One end of a track roller's shell. It joins a mating half to form one oil-tight body.

- Datum: the roller's middle plane, on its axis.
- Mating half: a 64 mm spigot, 3 mm long, on a 76 mm waist with a 4 mm bevel.
- Chain: two rails, each 22 to 63 mm from the middle. They must be kept from sliding off outward.
- Bronze bush: 46 mm press seat from 20 to 60 mm, then a 54 mm flange that passes side thrust.
- Metal face seal 56 × 70 mm, with a 62 × 6.5 mm rubber ring, outside the bush.
- Fixed end cover: a disc up to 88 mm across, starting at 71.5 mm.
- Frame plates pass 52 mm from the axis at the middle plane, 59 mm at 22 mm out, and 74 mm from 69 mm out.
- End of the room: chain guards stand beside some rollers from 80 mm out, and from 87 mm out the frame's strips lie only 32 mm from the axis. This half must end short of 80 mm.
- Load: up to 31 kN on this half, rolling, among grit.
- 3,600 a year.

From the middle outward the shape only grows: waist 76 mm, tread 106 mm, flange 136 mm. A die can therefore draw it off along the axis, which a whole roller with its narrow waist would not allow. At 3,600 a year forging pays. C45 is cheap, and its tread can be hardened after joining.

The tread is 44 mm wide for a 41 mm rail, and the flange stands 15 mm above it on the outer side only.

Inside, everything is turned: a 64 mm socket that centres the mating half, a 58 mm room for oil, the 46 mm bush seat with a shoulder for its flange, and the seal's housing. That housing has a small lip to keep the rubber ring in and a 10° ramp that turns its squeeze into pressure on the seal face. The rim reaches 6.5 mm over the cover's disc, so grit has to turn a corner.

CAD program (OpenSCAD, mm):

```openscad
// Roller half. It is welded to the spigot half at the bevelled waist.

$fn = 180;

TREAD_R = 53;
FLANGE_R = 68;
WAIST_R = 38;
// distances from the middle plane
WAIST_X = 17;
TREAD_X = [22, 66];
FLANGE_X = [69, 78];
HUB_X = 70;
LABYRINTH_R = 46;
OIL_ROOM_R = 29;
OIL_ROOM_X = 14;
PILOT_R = 32;
PILOT_L = 3;
WHEEL_BORE = 46;
WHEEL_BUSH_X = [20, 60];
// for a toric face seal 56 x 70
HOUSING_R = 37;
HOUSING_LIP = 0.4;
HOUSING_DEPTH = 10;
HOUSING_RAMP = 10;
RAMP_START = 2;

HOUSING = [
    [HOUSING_R + 0.5, 0],
    [HOUSING_R, 0.5],
    [HOUSING_R, 1.2],
    [HOUSING_R + HOUSING_LIP, RAMP_START],
    [HOUSING_R + HOUSING_LIP - (HOUSING_DEPTH - RAMP_START) * tan(HOUSING_RAMP), HOUSING_DEPTH]
];
WHEEL_HOUSING = [for (p = HOUSING) [p[0], HUB_X - p[1]]];
WHEEL_SEATS = concat(WHEEL_HOUSING, [
    [WHEEL_BORE / 2 + 0.5, WHEEL_BUSH_X[1]],
    [WHEEL_BORE / 2, WHEEL_BUSH_X[1] - 0.5]
]);
ROLLER_OUTSIDE = [
    [WAIST_R - 4, 0],
    [WAIST_R, 4],
    [WAIST_R, WAIST_X],
    [TREAD_R - 2, TREAD_X[0] - 2],
    [TREAD_R, TREAD_X[0]],
    [TREAD_R, TREAD_X[1]],
    [FLANGE_R - 2, FLANGE_X[0]],
    [FLANGE_R, FLANGE_X[0] + 2],
    [FLANGE_R, FLANGE_X[1] - 2],
    [FLANGE_R - 2, FLANGE_X[1]]
];
ROLLER_INSIDE = concat(
    [[LABYRINTH_R + 3, FLANGE_X[1]], [LABYRINTH_R, HUB_X]],
    WHEEL_SEATS,
    [[WHEEL_BORE / 2, WHEEL_BUSH_X[0]], [OIL_ROOM_R, OIL_ROOM_X]]
);
ROLLER_SOCKET = [
    [OIL_ROOM_R, PILOT_L + 0.5],
    [PILOT_R, PILOT_L + 0.5],
    [PILOT_R, 0.3],
    [PILOT_R + 0.3, 0]
];
outline = concat(ROLLER_OUTSIDE, ROLLER_INSIDE, ROLLER_SOCKET);

rotate_extrude()
    polygon(outline);
```
